A drone of 6.9 kg stands on four legs, each made of three 5 mm carbon rods 290 mm long. This part joins one leg's rods to the hub. Origin: the hub's centre, on its flat underside; x outward along the leg, depth downward.

- Hub: M3 threads at x = 86, y = ±35.5, behind a 1 mm plate, for 14 mm screws from below.
- Outer rod's axis: through x = 83.5 at depth 0 and x = 235 at depth 242, both at y = 0. Its upper end lies at depth 5.2.
- Inner rods' axes: through (66.9, ±21.8) at depth 0 and (225.4, ±12.6) at depth 242. Their upper ends lie at depth 8.5.
- The inner rods are slid in from above, after the foot is on the outer one.
- An antenna base, 17 mm across, stands at x = 88, y = -50.
- Landings at 1 m/s, on wet ground too, push the rods up and spread the feet.
- 400 a year.

A landing brings 0.5 x 6.9 x 1² = 3.5 J, and much of it may arrive through one leg. The outer rod's hole is therefore blind, and the rod stands against its end instead of hanging on glue alone. The inner holes go right through, because those rods come in from above.

I mill the bracket from a 6061 block, 18 mm deep, and drill the slanted 5.1 mm holes in a jig. The outer rod gets about 15 mm of bond and the inner ones 11 mm. The lobes are 8.5 mm wide and drawn out along the rods' slope, which leaves 1.7 mm of metal at each hole's sides, and 1.2 mm at the lobes' ends, where the slanted holes break out.

When the feet spread, they twist the webs between the rods, so these are 4.5 mm thick with 3.2 mm hollow corners. The two ears are only 7 mm deep: a 14 mm screw then passes ear and plate and has 6 mm left for the hub's thread. At 8 mm wide, an ear clears the antenna base by 2 mm.

The part in OpenSCAD (millimetres):

```openscad
// Leg bracket. Here z runs up from the ground, below the hub's centre; the hub's underside, depth 0, is at z = 257.

$fn = 96;
eps = 0.01;

CLEAR_3 = 3.4;
ARM_Z = 284; // the arms' axis above the ground
HUB_H = 52;
HUB_Z = ARM_Z - HUB_H / 2;
HUB_BOSS = [86, 35.5];
PLATE_T = 1;
BELLY_Z = HUB_Z - PLATE_T;
ROD_D = 5;
ROD_L = 290;
ROD_FOOT_Z = 6;
LEG_TOP = [96, 237]; // the outer rod's axis: x and z
LEG_FOOT = [235, 15];
LEG_SPREAD = [16, 21]; // the inner rods at the top: further in, to each side
LEG_TAPER = 0.6; // the share of that at the foot
BRACKET_H = 18;
BRACKET_EAR_T = 7;
BRACKET_EAR_Y = 27.5;
BRACKET_WEB = 4.5; // a landing twists the webs between the rods

// A flat link with round ends.
module bar(start, end, width) {
    hull() {
        translate(start) circle(d = width);
        translate(end) circle(d = width);
    }
}

// Flat shapes run together, with their hollow corners rounded.
module blended(radius) {
    offset(r = -radius) offset(delta = radius) children();
}

// Where the outer rod (side 0) or an inner one (-1, 1) passes the height z.
function rod_at(side, z) =
    let (
        down = (LEG_TOP[1] - z) / (LEG_TOP[1] - LEG_FOOT[1]),
        spread = 1 - down * (1 - LEG_TAPER)
    )
    [
        LEG_TOP[0] + down * (LEG_FOOT[0] - LEG_TOP[0]) - abs(side) * LEG_SPREAD[0] * spread,
        side * LEG_SPREAD[1] * spread,
        z
    ];

function rod_spot(side, z, outward = 0) =
    [rod_at(side, z)[0] + outward, rod_at(side, z)[1]];

RODS = [0, -1, 1];

module rod_hole(side, length) {
    way = rod_at(side, 100) - rod_at(side, 0);
    translate(rod_at(side, ROD_FOOT_Z))
        rotate([0, acos(way[2] / norm(way)), atan2(way[1], way[0])])
            cylinder(r = ROD_D / 2 + 0.05, h = length);
}

low = BELLY_Z - BRACKET_H;

module lobes() {
    for (side = RODS)
        bar(rod_spot(side, BELLY_Z), rod_spot(side, low), 8.5);
}

module webs() {
    for (side = [-1, 1])
        bar(rod_spot(0, low, -3), rod_spot(side, low, -1), BRACKET_WEB);
}

module ears() {
    for (side = [-1, 1])
        bar(rod_spot(side, low, -1), [HUB_BOSS[0], side * HUB_BOSS[1]], 8);
}

module bracket() {
    difference() {
        translate([0, 0, low])
            linear_extrude(height = BRACKET_H)
                blended(3.2) {
                    lobes();
                    webs();
                    ears();
                }
        for (side = [-1, 1]) {
            translate([HUB_BOSS[0] - 20, side * (BRACKET_EAR_Y + 10) - 10, low - eps])
                cube([40, 20, BRACKET_H - BRACKET_EAR_T + eps]);
            translate([HUB_BOSS[0], side * HUB_BOSS[1], low - eps])
                cylinder(d = CLEAR_3, h = BRACKET_H + 2 * eps);
        }
        rod_hole(0, ROD_L); // a landing pushes the outer rod against the end of its hole
        for (side = [-1, 1])
            rod_hole(side, ROD_L + 20);
    }
}

bracket();
```
